A bench robot's body turns on a fixed base, and this part ends its swing by catching a 10 mm pin that hangs from the body 46 mm from the waist axis, its tip 1 mm above the deck. With the front as 0°, the pin's centre must stop at 152° on either side against a polyurethane pad 10 mm wide, 20 mm high and 5 mm thick, pushed by up to 25 N m. The deck has an open 107 mm well round the axis and two M5 threads 68 mm behind it, 14 mm to each side; a hub of 39 mm radius turns in the well, the body passes 29 mm above the deck, and cable glands begin 83 mm behind the axis. The room is dry, and 1,000 are needed a year.

One symmetrical wedge can serve both ends of the swing. Each flank lies 10 mm from the radial line through the stopped pin: 5 mm for the pin's radius and 5 mm for the pad. The force is 25 / 0.046 = 543 N, or 2.7 MPa on the pad, which is light work for 6061-T6. The block is milled on a carrier, which is faced off in the second set-up.

It is 23 mm high, enough for the 20 mm pad, and leaves 6 mm under the body. Its nose reaches over the well to 1.9 mm from the hub, because the pads must sit at the pin's radius. The rear stands on the deck, where the two M5 screws go down with their heads sunk 5.5 mm. It ends 78 mm behind the axis, 5 mm before the glands.

CAD program (FreeCAD, mm):

```python
"""Stop block."""

import math

import FreeCAD as App
import Part
from FreeCAD import Vector

WAIST_RANGE = (-150, 150)
OVERRUN = 2  # degrees past each end of the waist's range at which the pin meets its pad
PAD_T = 5
STOP_R = 46
STOP_A = WAIST_RANGE[1] + OVERRUN
STOP_PIN_D = 10
STOP_H, STOP_FLANK, STOP_REAR = 23, (-5, 22), -78  # the wedge's flank, measured from its pad
STOP_SCREWS = [(-68, -14), (-68, 14)]


def symmetric(points, r):
    """An outline mirrored about the x axis, with rounded corners."""
    corners = points + [Vector(p.x, -p.y, 0) for p in reversed(points)]
    arcs = []
    for i, corner in enumerate(corners):
        u = (corners[i - 1] - corner).normalize()
        v = (corners[(i + 1) % len(corners)] - corner).normalize()
        half = u.getAngle(v) / 2
        setback = r / math.tan(half)
        middle = corner + (u + v).normalize() * (r / math.sin(half) - r)
        arcs.append(Part.Arc(corner + u * setback, middle, corner + v * setback).toShape())
    edges = []
    for i, arc in enumerate(arcs):
        start = arcs[i - 1].Vertexes[-1].Point
        edges += [Part.LineSegment(start, arc.Vertexes[0].Point).toShape(), arc]
    return Part.Face(Part.Wire(edges))


def stop_outline():
    turn = App.Rotation(Vector(0, 0, 1), STOP_A)
    nose, heel = [turn.multVec(Vector(STOP_R + x, STOP_PIN_D / 2 + PAD_T, 0)) for x in STOP_FLANK]
    return symmetric([nose, heel, Vector(STOP_REAR, heel.y, 0)], 1.5)


block = stop_outline().extrude(Vector(0, 0, STOP_H))
for x, y in STOP_SCREWS:
    block = block.cut(Part.makeCylinder(5.5 / 2, STOP_H + 2, Vector(x, y, -1)))
    block = block.cut(Part.makeCylinder(10 / 2, 5.5 + 1, Vector(x, y, STOP_H - 5.5)))

result = block
Part.show(result)
```
